This is the gearbox end of a 90 mm square brushless motor. It centres the stator by an 80 mm step, 2 mm long, takes four M4 tie screws on an 88 mm circle, 28 degrees off the square's axes (counter-clockwise, seen from the gearbox), and holds a sealed 32 x 10 mm ball bearing against 500 N radially and 185 N axially, both ways. From the stator's face the winding reaches 6 mm in, between radii of 27 and 37 mm, and the rotor, 48 mm across, reaches 2 mm in. The gearbox offers an 83 mm recess, 2 mm deep, and is clamped by four M6 screws on a 104 mm circle whose 10 mm heads are driven from the motor's side. Gear grease must stay out of the motor. 2,000 a year.

A cup with bosses and many holes suits die-cast A380; seats, faces and holes are cut afterwards.

The bearing's boss reaches back inside the ring of the winding, to 2.7 mm from the stator's face, so the housing is only 16.5 mm long. Stator register and bearing seat are bored in one set-up, which keeps the rotor central in its air gap. The bearing is pressed in against a shoulder, and a circlip groove behind it holds the thrust the other way.

Toward the gearbox the housing is a full square flange, 11.5 mm thick, for the M6 screws. Behind it the corners are scalloped, which clears the screw heads by 2 mm and lets a long key reach them. Eight cored pockets thin the flange where it would otherwise be a solid lump that casts porous.

A pilot 82.96 mm across and 1.9 mm long enters the gearbox. In its end a shallow seat takes an O-ring around the shaft's opening, which keeps grease from creeping between the faces; the sealed bearing closes the opening itself.

CAD program (build123d, mm):

```python
"""Front housing."""

import functools
import math
from collections import namedtuple
from build123d import *

LEAD = 0.5
SLIP = 0.04  # clearance of pilots and glued seats, on diameter
STOCK, CAST_R = 0.5, 0.8  # machining stock and inside corners of castings
DRAFT = 1
BOSS_DRAFT = 3
PITCH = {2.5: 0.45, 3: 0.5, 4: 0.7, 5: 0.8, 6: 1, 8: 1.25}


class Bearing(namedtuple("Bearing", "bore outside width")):
    """A sealed deep-groove ball bearing (2RS) on a k5 journal. Its outer ring slides in an H7 bore of its own size, or is pressed into an M7 seat."""
    journal = property(lambda b: b.bore + 0.004)
    tight_seat = property(lambda b: b.outside - 0.008)


B6201 = Bearing(12, 32, 10)
Clip = namedtuple("Clip", "thick groove_d groove_w band")
MOTOR_CLIP = Clip(1.2, 33.7, 1.3, 3)
FRAME = 90
FRAME_R = 10
BOLT_PCD = 104
BOLT_HOLE = 6.6
FLANGE_T = 11.5
FRONT_L = 16.5
SCALLOP_R = 13.5
SCALLOP_PCD = 117
LOBE_R = 2.5
WALL = 3.5
BOSS_WALL = 4
ROOM_R = 2.5
PILOT_D, PILOT_RECESS, PILOT_L = 83, 2, 1.9
CORD, CORD_ROOM, JOINT_RING_D, FRONT_HOLE = 1.5, 1.15, 22, 21  # O-rings, squeezed 23 %
MOTOR_WALL = 5.5
REGISTER_D = 80
REGISTER_L = 2.3
FRONT_WALL = 2.5
FLANGE_POCKET_AT, FLANGE_POCKET_D, FLANGE_POCKET = (40, 29), 5, 8.5
FRONT_BOSS = 2.7
FRONT_SEAT = 5.5
TIE_PCD = 88
TIE_ANGLE = 28
TIE_BOSS_D = 9
TIE_THREAD = (4, 9)
CAP_SCREW_Y = 9.2
EARTH_UP = 21.5
EARTH_THREAD = (4, 6.3)
RIB_W, RIB_R, CAP_RIB_R, EARTH_RIB_R = 4, 1.8, 37.5, 35.6  # ribs of the motor's rear housing; this one has none


def polar(r, angle):
    return r * math.cos(math.radians(angle)), r * math.sin(math.radians(angle))


CORNERS = (45, 135, 225, 315)
BOLTS = [polar(BOLT_PCD / 2, a) for a in CORNERS]
TIES = [polar(TIE_PCD / 2, TIE_ANGLE + 90 * k) for k in range(4)]
TIE_CORE = TIE_THREAD[0] - PITCH[TIE_THREAD[0]]
FLANGE_POCKETS = [(i * x, j * y) for x, y in (FLANGE_POCKET_AT, FLANGE_POCKET_AT[::-1]) for i in (-1, 1) for j in (-1, 1)]
SEAT_6201 = [(B6201.tight_seat, FRONT_SEAT - FRONT_BOSS + B6201.width), (FRONT_HOLE, FRONT_L + PILOT_L - FRONT_BOSS)]
JOINT_RING_SEAT = [(JOINT_RING_D + 2 * CORD, CORD_ROOM - PILOT_RECESS + PILOT_L)]


def half_section(points, blend=0):
    """The half section through (radius, z), to be revolved about z; blend rounds the corners off the axis and the base."""
    with BuildSketch(Plane.XZ) as section:
        with BuildLine():
            Polyline(*points, close=True)
        make_face()
        if blend:
            fillet([v for v in section.vertices() if min(v.X, abs(v.Y)) > 0.01], blend)
    return section.sketch


def turned(points, blend=0):
    with BuildPart() as piece:
        revolve(half_section(points, blend), Axis.Z)
    return piece.part


def bore(steps, way=-1, lead=LEAD):
    """A stepped bore whose chamfered mouth lies at z = 0, running along z the given way."""
    r = steps[0][0] / 2
    points, last = [(0, 0), (r + lead, 0)] if lead else [(0, 0)], lead
    for d, depth in steps:
        points += [(d / 2, last), (d / 2, depth)]
        last = depth
    return turned([(x, way * z) for x, z in points + [(0, last)]])


def cored(steps, way):
    """The drafted core that leaves stock in a stepped bore."""
    points, last = [(0, 0)], 0
    for d, depth in steps:
        r, floor = d / 2 - STOCK, depth - STOCK
        if floor - last > 1:
            points += [(r, last), (r - (floor - last) * math.tan(math.radians(BOSS_DRAFT)), floor)]
            last = floor
    return turned([(x, way * z) for x, z in points + [(0, last)]], STOCK)


def cone(d, height, draft, blend=0):
    """A drafted boss or pin, d across at z = 0; a negative height points down."""
    return turned([(0, 0), (d / 2, 0), (d / 2 - abs(height) * math.tan(math.radians(draft)), height), (0, height)], blend)


def drafted(outline, height, angle):
    """The outline raised (or sunk) along z, its sides leaning in by the angle."""
    root = level(outline.vertices()[0].Z)
    prisms = [Solid.extrude(face, (0, 0, abs(height))) for face in outline.faces()]
    raised = [p.draft(p.faces() - p.faces().filter_by(Axis.Z), root, angle) for p in prisms]
    return Compound(raised if height > 0 else [p.mirror(root) for p in raised])


def at_height(z, centres):
    return [(x, y, z) for x, y in centres]


def level(z):
    return Plane.XY.offset(z)


def frame_outline(plane):
    with BuildSketch(plane) as outline:
        RectangleRounded(FRAME, FRAME, FRAME_R)
    return outline.sketch


def lobed_outline(plane):
    """The motor's section: the frame, scalloped at its corners to pass the four long screws."""
    with BuildSketch(plane) as outline:
        Rectangle(FRAME, FRAME)
        with PolarLocations(SCALLOP_PCD / 2, 4, CORNERS[0]):
            Circle(SCALLOP_R, mode=Mode.SUBTRACT)
        fillet(outline.vertices(), LOBE_R)
    return outline.sketch


def motor_room(plane, ribs=False):
    """The hollow of the motor's housings: a wall that is thinner round the scallops, with a boss for each tie screw, and, in the rear one alone, ribs for the cable cap's screws and the earth screw."""
    with BuildSketch(plane) as room:
        Rectangle(FRAME - 2 * MOTOR_WALL, FRAME - 2 * MOTOR_WALL)
        with PolarLocations(SCALLOP_PCD / 2, 4, CORNERS[0]):
            Circle(SCALLOP_R + WALL, mode=Mode.SUBTRACT)
        with Locations(*TIES):
            Circle(TIE_BOSS_D / 2, mode=Mode.SUBTRACT)
        if ribs:
            with Locations((-CAP_SCREW_Y, CAP_RIB_R), (CAP_SCREW_Y, CAP_RIB_R)):
                Trapezoid(RIB_W + 2 * MOTOR_WALL, MOTOR_WALL, 45, rotation=180, align=(Align.CENTER, Align.MAX), mode=Mode.SUBTRACT)
            with Locations((-EARTH_RIB_R, EARTH_UP - EARTH_THREAD[0])):
                Rectangle(2 * MOTOR_WALL, SCALLOP_R, align=(Align.MAX, Align.MIN), mode=Mode.SUBTRACT)
        fillet(room.vertices(), RIB_R if ribs else ROOM_R)
    return room.sketch


def floor_edges(casting, z):
    return [edge for face in casting.faces().filter_by(Axis.Z) if abs(face.center().Z - z) < 0.01 for edge in face.edges()]


def core_pins(d, low, waist, high):
    """Two drafted pins that meet, for a hole that is drilled to d."""
    r, slope = 0.46 * d, math.tan(math.radians(2))
    neck = r - max(waist - low, high - waist) * slope
    return turned([(0, low), (r, low), (neck, waist), (r, high), (0, high)])


def spigot(d, z, length):
    """What a turned face at z leaves: all below it, and a chamfered pilot."""
    r = d / 2
    return turned([(0, -FRAME), (FRAME, -FRAME), (FRAME, z), (r, z), (r, z + length - LEAD), (r - LEAD, z + length), (0, z + length)])


@functools.cache
def cast_front_housing():
    step, face, floor = FRONT_L - FLANGE_T, FRONT_L + STOCK, FRONT_L - FRONT_WALL
    with BuildPart() as casting:
        add(drafted(frame_outline(level(face)), step - face, DRAFT))
        add(drafted(lobed_outline(level(face)), -face - STOCK, DRAFT))
        with Locations((0, 0, face)):
            add(cone(PILOT_D + 2 * STOCK, PILOT_L, BOSS_DRAFT))
        add(drafted(motor_room(level(-STOCK)), floor + STOCK, BOSS_DRAFT), mode=Mode.SUBTRACT)
        with Locations((0, 0, floor)):
            add(cone(B6201.outside + 2 * BOSS_WALL, FRONT_BOSS - floor, BOSS_DRAFT))
        fillet(floor_edges(casting, floor), CAST_R)
        with Locations((0, 0, FRONT_BOSS)):
            add(cored(SEAT_6201[:1], 1), mode=Mode.SUBTRACT)
        with Locations(*BOLTS):
            add(core_pins(BOLT_HOLE, step, step + FLANGE_T / 2, face), mode=Mode.SUBTRACT)
        with Locations(*TIES):
            add(core_pins(TIE_CORE, -STOCK, FRONT_L / 2, face), mode=Mode.SUBTRACT)
        with Locations(*at_height(face, FLANGE_POCKETS)):
            add(cone(FLANGE_POCKET_D, -FLANGE_POCKET - STOCK, BOSS_DRAFT, CAST_R), mode=Mode.SUBTRACT)
    return casting.part


with BuildPart() as housing:
    add(cast_front_housing())
    split(bisect_by=Plane.XY, keep=Keep.TOP)
    add(spigot(PILOT_D - SLIP, FRONT_L, PILOT_L), mode=Mode.INTERSECT)
    add(bore([(REGISTER_D, REGISTER_L)], 1), mode=Mode.SUBTRACT)
    with Locations((0, 0, FRONT_BOSS)):
        add(bore(SEAT_6201, 1), mode=Mode.SUBTRACT)
    # A circlip locks the front bearing against the helical pinion's thrust
    with Locations((0, 0, FRONT_SEAT)):
        add(bore([(MOTOR_CLIP.groove_d, MOTOR_CLIP.groove_w)], -1, 0), mode=Mode.SUBTRACT)
    with Locations((0, 0, FRONT_L + PILOT_L)):
        add(bore(JOINT_RING_SEAT, -1, 0), mode=Mode.SUBTRACT)
    with Locations(*BOLTS):
        Hole(BOLT_HOLE / 2)
    with Locations(*TIES):
        add(bore([TIE_THREAD, (TIE_CORE, FRONT_L)], 1, 0), mode=Mode.SUBTRACT)

result = housing.part
```
